- Job: at a robot's hip, tie the driven front of a roll servo to the idler at its back, so that the leg hangs on both.
- Datum: roll axis, at the middle of the servo.
- Horn face 23 ahead, idler disc face 23 behind; both 28 across, with M2.5 threads on a 22 circle: eight in the horn, of which four are used, and four in the disc. The disc lies 0.4 further in while the yoke goes over it; its screws then draw it out to the cheek.
- The leg's bracket, a flat plate reaching 20 outboard, has its back face 25 ahead and shares the horn's screws.
- The servo case ends 15 outboard of the axis and is 40 high. Inboard it is held by the pelvis.
- The yoke rolls from -15 to 45 degrees round the case.
- Load: 6.3 N m of leg pitch, taken by the shaft's bearing 14 ahead and the idler's 18.75 behind.
- Ten a year, for indoor use with frequent falls.

The pitch moment puts 6.3 / 0.03275 = 192 N on the idler. That force sits about 41 mm behind the front cheek and twists it with 7.9 N m.

Between horn and bracket there is room for only 2 mm. A 2 mm cheek, 22 mm high, would see about 290 MPa of shear, far too much for 6061-T6. So the front cheek is 2 mm only at the horn, where the bracket backs it, and thickens inward to 5 mm from 18 mm outboard. There the shear is about 50 MPa; local peaks, an estimated 178, need a test. The rear cheek carries the force edgewise and stays at 2 mm.

The web is 5 mm thick and starts 26 mm out, because the corner of the case is √(15² + 20²) = 25 mm from the axis and must pass as the leg rolls. I mill the yoke from thick-walled tube; the inner corners have a 3.2 mm radius for a 6 mm cutter.

The model, in FreeCAD:

```python
"""Hip yoke. About the middle of the roll servo, whose outer end it goes round. It hands the idler its share of the leg's bending."""

import math
import FreeCAD as App
import Part
from FreeCAD import Vector

WALL, HEAVY_WALL = 2, 5
CLEAR = {2: 2.2, 2.5: 2.7, 3: 3.2, 5: 5.3}


def polar(r, angle, centre=(0, 0)):
    return (centre[0] + r * math.cos(math.radians(angle)), centre[1] + r * math.sin(math.radians(angle)))


class LARGE:                            # Dynamixel RX-64
    face, horn_d, horn_circle, m = 23, 28, 22, 2.5
    horn_screws = 4


HORN_BORE = 8


def horn_holes(servo, centre=(0, 0)):
    return [polar(servo.horn_circle / 2, a, centre) for a in range(45, 405, 360 // servo.horn_screws)]


YOKE_WEB, YOKE_HALF, YOKE_ROOT, YOKE_R = 26, 11, 18, 3.2     # the front cheek is heavy from the root to the web
out, half = YOKE_WEB + HEAVY_WALL, LARGE.face + WALL


def span(u0, u1, v0, v1, r):
    """An upright block with rounded corners, taller than the yoke."""
    top = LARGE.horn_d / 2 + 1
    block = Part.makeBox(u1 - u0, v1 - v0, 2 * top, Vector(u0, v0, -top))
    return block.makeFillet(r, [e for e in block.Edges if abs(e.CenterOfMass.z) < 0.001])


def discs(centres, d):
    return [Part.makeCylinder(d / 2, 2 * half, Vector(u, -half, v), Vector(0, 1, 0)) for u, v in centres]


def cheek(points, r, centre=(0, 0)):
    """An outline that runs anticlockwise through the points and closes round a boss."""
    def touch(point, way):
        u, v = point[0] - centre[0], point[1] - centre[1]
        return math.degrees(math.atan2(v, u) + way * math.acos(r / math.hypot(u, v)))
    start = touch(points[-1], 1)
    sweep = (touch(points[0], -1) - start) % 360
    arc = [polar(r, start + f * sweep, centre) for f in (0, 0.5, 1)]
    line = Part.makePolygon([Vector(u, -half, v) for u, v in [arc[2], *points, arc[0]]])
    boss = Part.Arc(*[Vector(u, -half, v) for u, v in arc]).toShape()
    return Part.Face(Part.Wire(line.Edges + [boss]))


def horn_pattern(servo, centre=(0, 0)):
    return discs(horn_holes(servo, centre), CLEAR[servo.m]) + discs([centre], HORN_BORE)


def yoke_bore():
    """The room between the cheeks, seen from above."""
    end = -LARGE.horn_d / 2 - YOKE_R
    bore = span(end, YOKE_WEB, HEAVY_WALL - WALL - LARGE.face, LARGE.face, YOKE_R)
    return bore.fuse(span(end, YOKE_ROOT, -LARGE.face, LARGE.face, YOKE_R)).removeSplitter()


outline = cheek([(YOKE_WEB, -YOKE_HALF), (out, -YOKE_HALF), (out, YOKE_HALF), (YOKE_WEB, YOKE_HALF)], LARGE.horn_d / 2)
yoke = outline.extrude(Vector(0, 2 * half, 0))
yoke = yoke.cut(horn_pattern(LARGE))
yoke = yoke.cut(yoke_bore())

result = yoke
Part.show(result)
```
